Two suspension towers are bolted to the outside of a mower's plastic nose, and their springs try to bend its walls. A brace inside must join the two sides.

With x from the centre line, y behind the front axle and z above the ground, the flat inner seats have M4 screw points at (±50.1, −27.7, 142.0) and (±57.9, 25.9, 161.5) mm. Their outward normals are (±0.970, −0.194, 0.146). The screws pass outward through brace and wall into the towers, and are brought in and driven from below. Each spring pushes up with at most 130 N, about 44 mm outside its seat. The space is closed but may be damp. One brace per mower makes 30,000 a year.

Both springs at full load bend the brace with 130 N × 44 mm = 5.7 N·m. A flat web with a flange at each side carries this and follows the seats, so the part can be blanked, pierced and folded from one sheet.

I take 2 mm S355. Between the screws the web is about 45 mm wide, a section modulus of 30 mm³, so the stress is about 190 MPa against a yield of 355.

The web slopes with the line of the screws, which puts both holes of a flange at the same height above the fold. The flanges are about 16 mm high and lean inward at the top to lie flat on the seats. They run 7 mm past the screws. The web is cut back beside each screw, from 12 mm inside the fold, to let the screw and driver up from below. The 4.5 mm holes allow for moulding tolerance, and zinc plating resists the damp.

CAD program (CadQuery, mm):

```python
"""Strut brace. Ties the two brackets together inside the nose, so that their springs don't bend the shell.

The result lies in the web's own frame: its origin is on the web's underside at the mower's centre line, 2.2 ahead of the front axle
and 140.4 above the ground; x points left as in the mower, y runs back and up at 20 degrees, and z is square to the web, upward.
"""

import math
import cadquery as cq

SIDES = (1, -1)
NOSE_SIDE = (45, -99, 113, 0.2, 0.15)  # x, y, z of a point on it; growth of x along y; lean
CLAMP_X = 97
TOWER = cq.Plane.XY((CLAMP_X, -7.5, 155)).rotated((20, 0, 0))  # left spring tower
TOWER_SCREWS, SEAT_WALL = [-24, 33], 4.2  # along the bracket; the shell's thickness there
BRACE_T, BRACE_Z, BRACE_OVER = 2, -15.5, (7, 5.5)  # thickness, height along the tower, and reach past and above its screws
BRACE_NOTCH = (12, 6)  # from the fold, and past the screw


def tan(angle):
    return math.tan(math.radians(angle))


def polar(r, angle):
    return r * math.cos(math.radians(angle)), r * math.sin(math.radians(angle))


def nose_x(y, z):
    x0, y0, z0, growth, lean = NOSE_SIDE
    return x0 + growth * (y - y0) - lean * (z - z0)


def nose_normal():
    """The outward direction of the flat on the nose's side that a suspension bracket bears on."""
    growth, lean = NOSE_SIDE[3:]
    return cq.Vector(1, -growth, lean).normalized()


def tower_screws():
    """Points on the nose's seat at the bracket's screws; the seat is set 0.5 into the nose's side."""
    spots = [TOWER.toWorldCoords((0, y, -4.5)) for y in TOWER_SCREWS]
    return [cq.Vector(nose_x(p.y, p.z) - 0.5 / nose_normal().x, p.y, p.z) for p in spots]


tower_foot = TOWER.toWorldCoords((0, 0, BRACE_Z))
BRACE = cq.Plane((0, tower_foot.y, tower_foot.z), (1, 0, 0), TOWER.zDir)


def brace_fold():
    """The brace's left fold: a plane across it at its outer corner, with x outward and y up; its angle; and its screws, along that plane's z and up the flange."""
    seats = [BRACE.toLocalCoords(p - nose_normal() * SEAT_WALL) for p in tower_screws()]
    normal = BRACE.toLocalCoords(BRACE.origin + nose_normal())
    out, angle = cq.Vector(normal.x, normal.y, 0).normalized(), 90 + math.degrees(math.asin(normal.z))
    across = cq.Plane(out * (normal.dot(seats[0]) / normal.dot(out)), out, out.cross(cq.Vector(0, 0, 1)))
    places = [(across.toLocalCoords(p).z, p.z / math.sin(math.radians(angle))) for p in seats]
    return across, angle, sorted(places)


(across, angle, screws), t, (past, above) = brace_fold(), BRACE_T, BRACE_OVER
tip, inward = cq.Vector(*polar(screws[0][1] + above, angle)), cq.Vector(*polar(t, angle + 90))
rim = tip + inward
bend = t * tan(angle / 2)  # from the inner corner to the ends of its arc; twice that at the outer corner
rise = polar(bend, angle)

brace = (
    cq.Workplane(across)
    .workplane(offset=screws[0][0] - past)
    .moveTo(-80, 0)
    .lineTo(-2 * bend, 0)
    .tangentArcPoint(polar(2 * bend, angle), relative=False)
    .lineTo(tip.x, tip.y)
    .lineTo(rim.x, rim.y)
    .lineTo(rise[0] - bend, rise[1] + t)
    .tangentArcPoint((-2 * bend, t), relative=False)
    .lineTo(-80, t)
    .close()
    .extrude(screws[1][0] - screws[0][0] + 2 * past)
)

for along, up in screws:
    seat = cq.Plane(across.toWorldCoords((*polar(up, angle), along)), normal=across.toWorldCoords(inward) - across.origin)
    brace = brace.cut(cq.Workplane(seat).workplane(offset=-1).circle(4.5 / 2).extrude(t + 2))

for end, (along, _) in zip(SIDES, screws):  # notches for the driver
    notch = (
        cq.Workplane(across)
        .workplane(offset=along + end * BRACE_NOTCH[1])
        .moveTo(-90, -1)
        .rect(90 - BRACE_NOTCH[0], t + 2, centered=False)
        .extrude(-end * (BRACE_NOTCH[1] + 2 * past))
    )
    brace = brace.cut(notch)

left_half = cq.Workplane("YZ").rect(200, 200).extrude(100)
result = brace.intersect(left_half).mirror("YZ", union=True)
```
